Our pool robot carries a chlorine tablet in a round cage in its leaf basket. The cage needs a lid that wet hands can snap on and pull off.

Measure down from the cage's top edge. The rim is 86 across between 0.4 and 1.7 below the top, and narrows to 84.5 at 2.3 below. The cage is 80 across and 30 deep inside, and the tablet is 76 x 26 when new. The basket's wall is 48 mm from the cage's axis, and above there is plenty of room.

Water must pass through so that the tablet dissolves, but lumps should stay inside. The lid sits in strong chlorine for months. It must hold when the basket is tipped out, with a 0.2 kg tablet behind it. We make 20,000 robots a year with one each.

PP withstands the chlorine and is tough enough for a snap. The lid is a 1.8 mm disc with a 5 mm skirt, 89 mm across at its foot, which leaves 3 mm to the basket's wall.

A bead inside the skirt, with sloping faces, snaps under the cage's 86 mm rim. A full ring of it, 84.7 mm across, would be far too tight for wet hands. To let it pass, the skirt would stretch by 1.3 / 86 = 1.5%, little for PP. But stretched by 1.5%, the skirt's section of 1.4 x 5 mm pulls with 1300 MPa x 0.015 x 7 mm² = 137 N, and so grips the rim with 2π x 137 = 860 N all round. If the cage's rim gives as much as the skirt, half of that is left, 430 N. Over the bead's 49° upper face, with a friction of 0.2, the lid then comes off at about 750 N; peeled from one side it takes less, but still more than wet fingertips can pull.

So the bead is only three lengths of 6 mm, evenly spaced and 85.4 mm across. They lie 2.1 to 2.9 mm below the top, and bite 0.3 mm a side instead of 0.65. Each works only some 16 mm of the 266 mm round the skirt, so it lets go at roughly 750 x 0.3 / 0.65 x 16 / 266 = 21 N. Hands can lift them one after another, and the tablet weighs only 2 N. The bead can be stripped from the mould's core, which saves slides.

Twelve radial slots, 22 mm long and 3.5 mm wide, open 890 mm², about 18% of the cage's inside area. Anything thicker than 3.5 mm stays in. The gate is in the middle of the disc, so the round skirt fills evenly.

The model, in OpenSCAD:

```openscad
// Tablet cap.

$fn = 180;

tablet_d = 76;
eps = 0.01;

r = tablet_d / 2 + 5.1; // the bead in its skirt snaps under the cage's rim

// A solid of revolution from its half section (radius, place along the axis).
module lathe(points, arc = 360) {
    rotate_extrude(angle = arc)
        polygon(points);
}

// A slot along x, centred, with its length over the round ends.
module slot(length, width) {
    hull()
        for (side = [-1, 1])
            translate([side * (length - width) / 2, 0])
                circle(d = width, $fn = 48);
}

difference() {
    union() {
        lathe([[0, 1.8], [r + 1.2, 1.8], [r + 1.6, -5], [r + 0.2, -5], [r - 0.05, 0], [0, 0]]);

        // the bead: three lengths of 6 mm, since a full ring would be too tight for wet hands
        for (a = [30, 150, 270])
            rotate([0, 0, a])
                lathe([[r + 0.4, -1.4], [r - 0.4, -2.1], [r - 0.4, -2.9], [r + 0.4, -4.5]], arc = 8);
    }

    translate([0, 0, -eps])
        linear_extrude(height = 2 + eps)
            for (i = [0:11])
                rotate(15 + i * 30)
                    translate([23, 0])
                        slot(22, 3.5);
}
```
